The ends of a two-cell battery carry bare, live metal strips, and a plastic film will be shrunk tight over them. Design one insulating cover that suits both ends. That makes 100,000 a year for 50,000 batteries.

Datum: the middle between the cells, at the height of their axes. The cells are 18.4 mm across, with axes 9.3 mm to each side. The board's top is 10 mm below.
- At one end, two strips 10 mm wide are centred on the axes. They start 5 mm above the datum and run down to the board, where they bend outward from 8.65 mm below the datum.
- At the other end, a bar 25 mm wide and 10 mm high is centred on the datum. A narrow tail runs down from it and bends outward lower still.

The cover must stay put while the film is slipped on, and must not pierce it. Cells may reach 60 °C.

Strip edges pressed against a tight film would cut it, so the cover must be tougher than the film and lie flat between the two. Fish paper, 0.3 mm thick and self-adhesive, does this and holds itself in place.

The two strips set the size: they reach 14.3 mm to each side and 5 mm up. A card 35 x 17 mm has at least 1.4 mm to spare at their top corners, and it covers the bar at the other end as well. Its round lower corners leave almost 2 mm of each strip's outer edge bare above the bend, so the film is to be tested there. Its lower edge is 8.5 mm below the datum, just above the bends, so the card isn't pushed off the cells.

The 8 mm corner radii keep each corner inside the outline of its can, so none stands out to pierce the film. The cover is symmetrical and can't be stuck on the wrong way round. It is cut on a steel-rule die.

The part in OpenSCAD (millimetres):

```openscad
/* End cover. */

$fn = 96;

CARD_T = 0.3;
COVER_W = 35;
COVER_H = 17;
COVER_R = 8;

linear_extrude(height = CARD_T)
    offset(r = COVER_R)
        square([COVER_W - 2 * COVER_R, COVER_H - 2 * COVER_R], center = true);
```
